Hold and seal one end of a quartz process tube, 80 mm outside, in its support fork. Both ends need one: 60 a year.

Axis = tube axis. z = 0 is the fork's outer face, positive away from the furnace.

The fork is 12 mm thick with a 95 mm hole, open toward 270°, where the fork's tips end 10 mm past the axis. It takes two M6 screws on a 109 mm circle at 30° and 150°. An end flange is drawn on by three M6 screws on the same circle at 90°, 210° and 330°. Once home, its collar, 98 mm in diameter, bears at z = 9, and its 90.8 mm spigot reaches down to z = 4.9. Below it lies a loose spacer ring, 90.8 x 81 x 5 mm, with its lower face at z = -2. An O-ring, 79 x 5 mm, under the spacer must be squeezed 20% onto the quartz, yet lie loose when the screws are slack. A second such O-ring lies on the spacer, under a 45° cone in the spigot: it seals the end flange to the quartz, and passes the flange's push on to the spacer.

Vacuum presses the end flange inward with 510 N. Argon, up to 200 °C. Keep within 63 mm of the axis, and within 15 mm of the fork's inner face.

The ring must grip only when the flange is drawn down, so a fixed groove will not do. A 45° cone in the bore wedges the ring between spacer and quartz. Produced to the quartz, cone and spacer face form a triangle with 6.8 mm legs; the largest circle in it is 6.8 x 0.586 = 4.0 mm, which squeezes a 5 mm cord 20%.

I turn the sleeve from 304 hollow bar, which stands heat, argon and vacuum. The flange is 125 mm in diameter and 9 mm thick, so the end flange's collar bears on solid metal at the edge of the fork's hole and the 510 N bypasses the tube. It has five M6 threads. Toward 270° it has no fork beneath it and bridges the gap: 43% of the load, 220 N, acts 24 mm beyond the fork's tips and bends two arms of 17 x 9 mm, with 12 MPa in each. The axis lies 10 mm inside the tips, so the load does not tip the sleeve.

A 94 mm shank passes the fork with 0.5 mm of play at the sides and back, for centring, and reaches z = -21. Its 81 mm bore guides the tube. The 91 mm room for spacer and spigot has a 1 mm lead-in. Beside that room the shank's wall is only 1.5 mm, but it carries only the force that squeezes the rings, not the vacuum load.

The model, in build123d:

```python
"""Seal sleeve."""

import math
from build123d import *

RIGHT, LEFT, BACK, FRONT, UP, DOWN = (Vector(v) for v in ((1, 0, 0), (-1, 0, 0), (0, 1, 0), (0, -1, 0), (0, 0, 1), (0, 0, -1)))
CUT = Mode.SUBTRACT
TUBE_D = 80
FLANGE_D = 125
FLANGE_PCD = 109
SLEEVE_D = 94
SLEEVE_L = 21
SLEEVE_FLANGE = 9
SEAL_BORE = 81
SEAL_ROOM = 91
SEAL_LEAD_IN = 1
SEAL_LEG = 6.8
SPACER_Z = -2
SPACER_H = 5
SEAL_SEATS = ((SPACER_Z, -1), (SPACER_Z + SPACER_H, 1))  # the spacer's faces, and the way that each looks
DRAW_ANGLES, FORK_ANGLES = (90, 210, 330), (30, 150)


def at(origin, up=UP, x=None):
    """The place at origin whose z axis points along up."""
    return Location(Plane(origin, x_dir=x, z_dir=up))


def polar(r, angle, z=0):
    return Vector(r * math.cos(math.radians(angle)), r * math.sin(math.radians(angle)), z)


def bolt_circle(d, z=0, angles=(45, 135, 225, 315)):
    return [polar(d / 2, angle, z) for angle in angles]


def drill(d, points, way, depth):
    with Locations(*[at(p, way) for p in points]):
        Cylinder(d / 2, depth, align=(Align.CENTER, Align.CENTER, Align.MIN), mode=CUT)


def outline(points):
    """A face through corners (u, v) or (u, v, radius)."""
    face = Face(Wire.make_polygon([p[:2] for p in points]))
    for u, v, radius in (p for p in points if len(p) == 3):
        face = face.fillet_2d(radius, [min(face.vertices(), key=lambda c: math.hypot(c.X - u, c.Y - v))])
    return face


def turned(points, mode=Mode.ADD):
    """Revolves a profile of (r, z) about the z axis."""
    revolve(outline(points).moved(Plane.XZ.location), Axis.Z, mode=mode)


def seal_cone(seat, *diameters):
    """Diameters and levels on the cone that faces one side of the spacer."""
    face, way = seat
    return [(d, face + way * (SEAL_LEG - (d - TUBE_D) / 2)) for d in diameters]


nose = [(SEAL_BORE, SEAL_LEAD_IN - SLEEVE_L), (SEAL_BORE + SEAL_LEAD_IN, -SLEEVE_L), (SLEEVE_D - 2, -SLEEVE_L), (SLEEVE_D, 1 - SLEEVE_L)]
mouth = [(SEAL_ROOM + SEAL_LEAD_IN, SLEEVE_FLANGE), (SEAL_ROOM, SLEEVE_FLANGE - SEAL_LEAD_IN)]
with BuildPart() as sleeve:
    steps = [*nose, (SLEEVE_D, 0), (FLANGE_D, 0), (FLANGE_D, SLEEVE_FLANGE), *mouth, *seal_cone(SEAL_SEATS[0], SEAL_ROOM, SEAL_BORE)]
    turned([(d / 2, z) for d, z in steps])
    drill(6, bolt_circle(FLANGE_PCD, 0, DRAW_ANGLES + FORK_ANGLES), UP, SLEEVE_FLANGE)

result = sleeve.part
```
